Six hundred of these a year set the slip clutches in the digits of a child's prosthetic hand: a countersunk M2 screw, with a 4.5 mm head, draws the part against the clutch's disc springs with up to 420 N. It is also the digit's left journal, in a plain bush of 6 mm bore from 3 to 6 mm and a cheek with a 6 mm hole from 6.05 to 7.55 mm (8.25 mm in the thumb), both measured from the middle of the drive. The springs have a 4.2 mm bore and end at 2.91 mm in the thumb and 2.97 mm in a finger. The axle inside is 3.97 mm thick, carries the screw's thread, and ends at 6.5 mm; 0.5 mm must stay free beyond it for setting and wear. The end shows on the finished hand, and may stand out of a finger's cheek by 1.6 mm, since the next finger's skin begins at 1.65 mm.

One turned piece does both jobs: a 5.97 mm outside runs in the bush, and a 4 mm bore slides on the axle. The ring between them is about 1 mm thick. It lands on the inner edge of the disc springs, where they have to be pressed, and carries 420 N at 420 / 15.4 = 27 MPa.

The bore stops at 7 mm, which gives the axle's tip its 0.5 mm. Beyond it a floor of 1.85 mm takes the screw: the countersink uses 1.05 mm and leaves 0.8 mm of straight hole under the head. That puts the outer face at 8.85 mm in the thumb and at 8.91 mm in a finger, 1.36 mm out of its cheek, with a 0.3 mm bevel where fingers touch it.

At such a low stress, free-cutting stainless 303 does. It is turned, drilled and bored on the bar, as a drill alone leaves neither a flat floor nor a bore true enough for 0.03 mm of play on the axle, and countersunk from its other end.

The model, in OpenSCAD:

```openscad
// Clutch sleeve. Carries the end screw's force through the left cheek and bush to the disc springs; its end is the pivot that one sees.

$fn = 96;

CONE_X = 2.05;
CLUTCH_FITTED = 0.86;
// the clutch sleeve slides on the axle's end, and is the left journal:
PIN_D = 4;  // its bore
PRESSER_OUT = 1.3;  // how far it would stand out of a finger's cheek with the springs as low as the thumb's (in a finger they hold it 0.06 further out)
PRESSER_FLOOR = 1.85;  // its floor
AXLE_D = 6;
AXLE_FIT = 0.03;
BUSH_T = 0.5;
BLOCK_W = 11;
LEAD_IN = 0.3;
KNUCKLE_W = BLOCK_W + 2 * BUSH_T;
FORK_PLAY = 0.05;
CHEEK_T = 1.5;
FORK_IN = KNUCKLE_W / 2 + FORK_PLAY;
FORK_OUT = FORK_IN + CHEEK_T;
CLEAR_M2 = 2.2;
SINK_M2 = 4.5;  // ISO 10642 head
eps = 0.01;

// A hole's cutter, from the origin up along z; mouth is the diameter of its 90 degree lead-in or countersink.
module hole(d, depth, mouth = 0) {
    translate([0, 0, -eps])
        cylinder(d = d, h = depth + eps);
    if (mouth > 0)
        translate([0, 0, -eps])
            cylinder(r1 = mouth / 2 + eps, r2 = d / 2 - eps, h = (mouth - d) / 2 + 2 * eps);
}

// from the middle of the drive, as set in the thumb; in a finger the whole part sits 0.06 further out
PRESSER_Z = CONE_X + CLUTCH_FITTED;
PRESSER_TOP = FORK_OUT + PRESSER_OUT;
AXLE_R = (AXLE_D - AXLE_FIT) / 2;
PRESSER_PROFILE = [
    [AXLE_R - 0.2, PRESSER_Z],
    [AXLE_R, PRESSER_Z + 0.2],
    [AXLE_R, PRESSER_TOP - LEAD_IN],
    [AXLE_R - LEAD_IN, PRESSER_TOP]
];

module presser() {
    difference() {
        rotate_extrude()
            polygon(concat([[0, PRESSER_Z]], PRESSER_PROFILE, [[0, PRESSER_TOP]]));
        translate([0, 0, PRESSER_Z])
            hole(PIN_D, PRESSER_TOP - PRESSER_FLOOR - PRESSER_Z);
        translate([0, 0, PRESSER_TOP])
            mirror([0, 0, 1])
                hole(CLEAR_M2 + 0.2, PRESSER_FLOOR + eps, SINK_M2);
    }
}

presser();
```
